- Drives the hollow input shaft of a robot's forearm-roll gearbox by toothed belt.
- Shaft: Ø36, with a flat 0.5 deep, sticking out 19.5 mm from a Ø38 shoulder. Cables run through it.
- Belt: HTD 5M, 9 wide, 205 long; its middle runs 14 mm from the shoulder.
- Partner: an 18-tooth pulley 41.4 mm away, with a flange only on the side away from the gearbox. The ratio must be 5:3, slowing down.
- Up to 3.6 N m and 1,850 rpm.
- The casing leaves Ø85 round the first 6 mm from the shoulder.
- The belt is put on after this pulley is in place.
- 300 a year.

The ratio fixes 18 × 5/3 = 30 teeth, which makes Ø46.6 over the tips. Over a Ø36 shaft that leaves 3.1 mm under the grooves. The belt pulls with only 3.6 / 0.0239 m = 151 N, so 6061 is strong enough. The pulley is turned, its grooves are milled, and it is anodised against wear.

The partner guards one edge of the belt, so this pulley needs a flange only on the gearbox side. The other end stays open, and the belt slips on from there. The toothed face is 11 mm for a 9 mm belt.

A 7 mm hub of Ø48 sits against the shoulder. Its 6 mm wall takes a whole M4 × 6 set screw, which bears on the shaft's flat. Hub, 1.5 mm flange and teeth add up to 19.5 mm, the length of the shaft.

The part in CadQuery (millimetres):

```python
"""Roll pulley."""

from math import cos, pi, radians, sin, sqrt
import cadquery as cq

LEAD = 0.5  # lead-in chamfer of seats and spigots

SET_SCREW_SIZE, SET_SCREW_LENGTH = 4, 6
BELT_PITCH = 5
DRIVEN_TEETH = 30
GROOVE_DEPTH, GROOVE_R, GROOVE_FLARE, TOOTH_TIP_R = 2.16, 1.6, 6, 0.48  # ISO 13050 H5M
PULLEY_FACE, PULLEY_FLANGE, PULLEY_HUB = 11, 1.5, 7
BORE = 36

PULLEY_LENGTH = PULLEY_HUB + PULLEY_FLANGE + PULLEY_FACE

# Over the teeth; the belt's cords lie 0.57 further out.
pulley_r = round(DRIVEN_TEETH * BELT_PITCH / (2 * pi) - 0.57, 2)
rim = pulley_r + 3
bore_r = BORE / 2
hub_r = bore_r + SET_SCREW_LENGTH
teeth_z = PULLEY_HUB + PULLEY_FLANGE


def polar(radius, angle):
    return radius * cos(radians(angle)), radius * sin(radians(angle))


def mirrored(point):
    return point.x, -point.y


def groove_tool():
    """The groove on +x: a round root, flared flanks and rounded tooth tips."""
    r, along, across = pulley_r, cq.Vector(*polar(1, GROOVE_FLARE)), cq.Vector(*polar(1, GROOVE_FLARE + 90))
    root = cq.Vector(r - GROOVE_DEPTH + GROOVE_R, 0)
    beside = root + across * (GROOVE_R + TOOTH_TIP_R)
    tip = beside + along * (sqrt((r - TOOTH_TIP_R) ** 2 - beside.dot(across) ** 2) - beside.dot(along))
    low = root + across * GROOVE_R
    high = tip - across * TOOTH_TIP_R
    mouth = tip.normalized() * r
    middle = tip + (tip.normalized() - across).normalized() * TOOTH_TIP_R
    return (
        cq.Workplane("XY", origin=(0, 0, teeth_z))
        .moveTo(*mirrored(low))
        .threePointArc((r - GROOVE_DEPTH, 0), (low.x, low.y))
        .lineTo(high.x, high.y)
        .threePointArc((middle.x, middle.y), (mouth.x, mouth.y))
        .lineTo(r + 1, mouth.y)
        .lineTo(r + 1, -mouth.y)
        .lineTo(*mirrored(mouth))
        .threePointArc(mirrored(middle), mirrored(high))
        .close()
        .extrude(PULLEY_FACE)
        .val()
    )


wheel = (
    cq.Workplane("XZ")
    .polyline([
        (bore_r + LEAD, 0),
        (hub_r - LEAD, 0),
        (hub_r, LEAD),
        (hub_r, PULLEY_HUB),
        (rim, PULLEY_HUB),
        (rim, teeth_z),
        (pulley_r, teeth_z),
        (pulley_r, PULLEY_LENGTH),
        (bore_r + LEAD, PULLEY_LENGTH),
        (bore_r, PULLEY_LENGTH - LEAD),
        (bore_r, LEAD),
    ])
    .close()
    .revolve(360, (0, 0, 0), (0, 1, 0))
)

groove = groove_tool()
grooves = cq.Workplane("XY").polarArray(0, 0, 360, DRIVEN_TEETH).eachpoint(lambda loc: groove.moved(loc))

# set screw thread
thread = (
    cq.Workplane("YZ", origin=(hub_r + 0.5, 0, PULLEY_HUB / 2))
    .circle(SET_SCREW_SIZE / 2)
    .extrude(-(SET_SCREW_LENGTH + 1))
)

result = wheel.cut(grooves).cut(thread)
```
